Below a robot's chest, this shell closes the front of the trunk over the battery wiring. It carries no joint loads, but is struck when the robot falls. Datum: waist axis at the joint face, y back, z up.

- Rear shell: meets at y = 27; M4 screws come from it at x = ±90, z = 72.
- Room to leave for the frame inside: from y = −40 back, half width 53 up to z = 16, then widening to 65.5 at z = 35.5. Under this the frame has a round foot on the waist axis, 101 across, up to z = 7.7.
- Chest's lower edge: z = 88 beyond x = ±72, then through (±52, 100) to z = 150 at x = ±28.
- A taped panel, back face at y = −99; half its outline is (16, 92), (39, 128), (27, 147) in x and z. It is hollow, and its edge is 2.1 wide at the narrowest, near x = ±39.
- Wires reach y = −82 at z = 114.
- The pelvis turns below z = 3.

Number a year: 300.

A falling robot lands on this shell, so I want metal rather than a thin plastic skin. The curved, hollow shape with a raised front suits an A356 investment casting with a 3 mm wall; a pressing tool would not pay at 300 a year.

The bottom edge stands at z = 8, 0.3 mm above the frame's foot and clear of the turning pelvis, and is 6 mm thick. The opening keeps 0.4 mm more than the frame's room, and the edge under the chest stays 0.4 mm clear, so that the shell closes without filing.

In front, a shield with a scooped face stands proud of the shell round the panel. The panel rests on a rim 5 mm wide at y = −99, which gives the adhesive a flat land, and has 0.4 mm round its edge. The rim begins right at the panel's outline: if it began 1 mm inside, the panel's 2.1 mm edge would cover only 1.1 mm of it near x = ±39. Near x = ±37, z = 131 the outline touches the line of the chest's lower edge, so there the rim stands back 0.4 mm to stay clear of it. The tape has at least 1.7 mm there, and holds the whole edge elsewhere.

Two posts on the split carry M4 threads, 9.1 mm deep. The screws enter from behind, so the front shows none.

The model, in CadQuery:

```python
"""Belly front."""

import math
import cadquery as cq

SHELL = 3
TORSO = [(8, 56, -56, 60, 3.4, 2.6), (22, 78, -76, 80, 3.4, 2.6), (55, 98, -88, 94, 3.1, 2.8), (90, 111, -95, 99, 3, 2.8), (140, 121, -100, 102, 2.9, 2.8),
         (185, 128, -94, 102, 2.8, 2.8), (225, 128, -74, 97, 2.7, 2.7), (252, 122, -50, 88, 2.7, 2.7), (269, 103, -28, 78, 2.6, 2.6), (282, 66, -12, 64, 2.3, 2.3)]
CHEST_RELIEF = [(70, 192, 36, 36, 10), (84, 148, 40, 13, -4), (72, 116, 22, 20, 4), (88, 249, 28, 12, -3)]
HEM_BEVEL = (20, 6)  # width, depth
BELLY_BOSS = [(-60, [(42, 20), (64, 46), (76, 96), (44, 147)]), (-102, [(20, 44), (34, 56), (52, 96), (28, 147)])]
BELLY_SCOOP = [(-76, [(20, 69), (32, 96), (25, 128)]), (-103, [(43, 31), (59, 96), (40, 140)])]
TORSO_SPLIT = 27
CHEST_HEM = [(-150, 88), (-72, 88), (-52, 100), (-28, 150), (28, 150), (52, 100), (72, 88), (150, 88)]
PANEL = [(16, 92), (39, 128), (27, 147)]
FAR = 500

SCREW_D, PITCH, COUNTERBORE = 4, 0.7, 7.6
SCREW_X, SCREW_Z = 90, 72
FRAME_FRONT = -40
FRAME_BACK = 53
FRAME = [(53, 0), (53, 16), (65.5, 35.5)]  # half its outline
PANEL_Y = (-108, -99)


def oval(z, x, y0, y1, front, back, count=60, start=120):
    """Points round one section, from an angle on, widest at the split."""
    points = []
    for k in range(count):
        angle = math.radians(360 * (k + 0.5) / count + start)
        u, v = math.cos(angle), math.sin(angle)
        n = (front + back + (back - front) * v) / 2
        size = (abs(u) ** n + abs(v) ** n) ** (1 / n)
        u, v = u / size, v / size
        points.append((x * u, TORSO_SPLIT + v * (y1 - TORSO_SPLIT if v > 0 else TORSO_SPLIT - y0), z))
    return points


def even(rows, count):
    """Rows at even steps, on curves that pass through the given ones and never overshoot them."""
    steps = [math.hypot(b[0] - a[0], max(abs(v - u) for u, v in zip(a[1:4], b[1:4]))) for a, b in zip(rows, rows[1:])]
    rates = [[(v - u) / h for u, v in zip(a, b)] for a, b, h in zip(rows, rows[1:], steps)]
    slopes = [rates[0], *([2 * p * q / (p + q) if p * q > 0 else 0 for p, q in zip(a, b)] for a, b in zip(rates, rates[1:])), rates[-1]]
    out = []
    for i in range(count):
        s, k = i * sum(steps) / (count - 1), 0
        while k < len(steps) - 1 and s > steps[k]:
            s, k = s - steps[k], k + 1
        t, h = s / steps[k], steps[k]
        out.append([(1 + 2 * t) * (1 - t) ** 2 * a + t * (1 - t) ** 2 * h * p + t * t * (3 - 2 * t) * b + t * t * (t - 1) * h * q
                    for a, b, p, q in zip(rows[k], rows[k + 1], slopes[k], slopes[k + 1])])
    return out


def chest_relief(p):
    """Moves a point of the chest forward by its swellings, and back along the bevel of its hem."""
    px, y, z = p
    x, (x0, z0), (x1, z1) = abs(px), *CHEST_HEM[4:6]
    swell = sum(h * math.exp(-((x - cx) / w) ** 2 - ((z - cz) / t) ** 2) for cx, cz, w, t, h in CHEST_RELIEF)
    from_hem = max(((x - x0) * (z0 - z1) + (z - z0) * (x1 - x0)) / math.hypot(x1 - x0, z1 - z0), 2 * (z - z0))
    bevel = HEM_BEVEL[1] * min(1, max(0, 1 - min(from_hem, z - CHEST_HEM[0][1]) / HEM_BEVEL[0]))
    return cq.Vector(px, y - (swell - bevel) * min(1, max(0, (TORSO_SPLIT - y) / 70)), z)


def trunk(wall):
    """A smooth solid along Z: the room inside a wall of the torso."""
    near = [(TORSO[max(k - 1, 0)], TORSO[min(k + 1, len(TORSO) - 1)]) for k in range(len(TORSO))]
    rows = [(r[0], *(r[i] + wall * min(2.2, math.hypot(1, (b[i] - a[i]) / (b[0] - a[0]))) * (1 if i == 2 else -1) for i in range(1, 4)), *r[4:])
            for r, (a, b) in zip(TORSO, near)]
    sections = [[chest_relief(p) for p in oval(*r)] for r in even(rows, 3 * len(rows))]
    wires = [cq.Wire.assembleEdges([cq.Edge.makeSpline(s, periodic=True, parameters=list(range(len(s) + 1)))]) for s in sections]
    return cq.Workplane(obj=cq.Solid.makeLoft(wires))


def front_view(outline, y0=-FAR, y1=FAR, grow=0, radius=0):
    """A prism from front to back, from its (x, z) outline."""
    sketch = cq.Workplane("XZ", origin=(0, y1, 0)).polyline(outline).close()
    if grow:
        sketch = sketch.offset2D(grow, "intersection")
    prism = sketch.extrude(y1 - y0)
    return prism.edges("|Y").fillet(radius) if radius else prism


def slab(z0, z1):
    return cq.Workplane("XY", origin=(0, 0, z0)).rect(2 * FAR, 2 * FAR).extrude(z1 - z0)


def whole_outline(half):
    return [*half, *((-x, z) for x, z in reversed(half))]


def frustum(ends):
    """A tapering prism from front to back: the y and half the (x, z) outline of each section."""
    wires = [cq.Wire.makePolygon([cq.Vector(x, y, z) for x, z in whole_outline(half)], close=True) for y, half in ends]
    return cq.Workplane(obj=cq.Solid.makeLoft(wires, True))


# Shell, with posts for the seam screws tied to the side walls
post_d = COUNTERBORE + 4.4
posts = (
    cq.Workplane("XZ")
    .pushPoints([(s * (SCREW_X + 20), SCREW_Z) for s in (1, -1)])
    .slot2D(40 + post_d, post_d)
    .extrude(FAR, both=True)
)
room = trunk(2 + SHELL).intersect(slab(TORSO[0][0] + 2 * SHELL, 170)).cut(posts)
outer = trunk(2)
belly = outer.intersect(slab(0, 160)).cut(room)

# Boss round the panel
boss = outer.translate((0, -9, 0)).intersect(frustum(BELLY_BOSS).cut(frustum(BELLY_SCOOP))).cut(trunk(3))
belly = belly.union(boss)

# The rim reaches out to the panel's outline; the room for the chest's hem trims it
panel = whole_outline(PANEL)
rim = front_view(panel, PANEL_Y[1], -86, radius=6).cut(front_view(panel, grow=-5, radius=2))
belly = belly.union(rim).cut(front_view(panel, -FAR, PANEL_Y[1], grow=0.4, radius=6))

# Room for the chest's hem and the frame
hem = front_view([*CHEST_HEM, (CHEST_HEM[-1][0], 400), (CHEST_HEM[0][0], 400)], grow=0.4)
frame = front_view(whole_outline(FRAME), FRAME_FRONT - 0.4, FRAME_BACK, grow=0.4)
belly = belly.cut(hem).cut(frame)

# The half in front of the split
front = cq.Workplane("XZ", origin=(0, TORSO_SPLIT, 0)).rect(2 * FAR, 2 * FAR).extrude(FAR)
belly = belly.intersect(front)

# Blind threads for the seam screws. Threads are plain.
r, depth = SCREW_D / 2, 2 * SCREW_D + 1.1
core = r - PITCH / 2
floor = depth + min(3 * PITCH, 2.4)  # the core hole under a blind thread
tap = (
    cq.Workplane("XY")
    .polyline([(0, 0), (r, 0), (r, -depth), (core, -depth), (core, -floor), (0, -floor - core * math.tan(math.radians(20)))])
    .close()
    .revolve(360, (0, 0, 0), (0, 1, 0))
)
for s in (1, -1):
    belly = belly.cut(tap.translate((s * SCREW_X, TORSO_SPLIT, SCREW_Z)))

result = belly
```
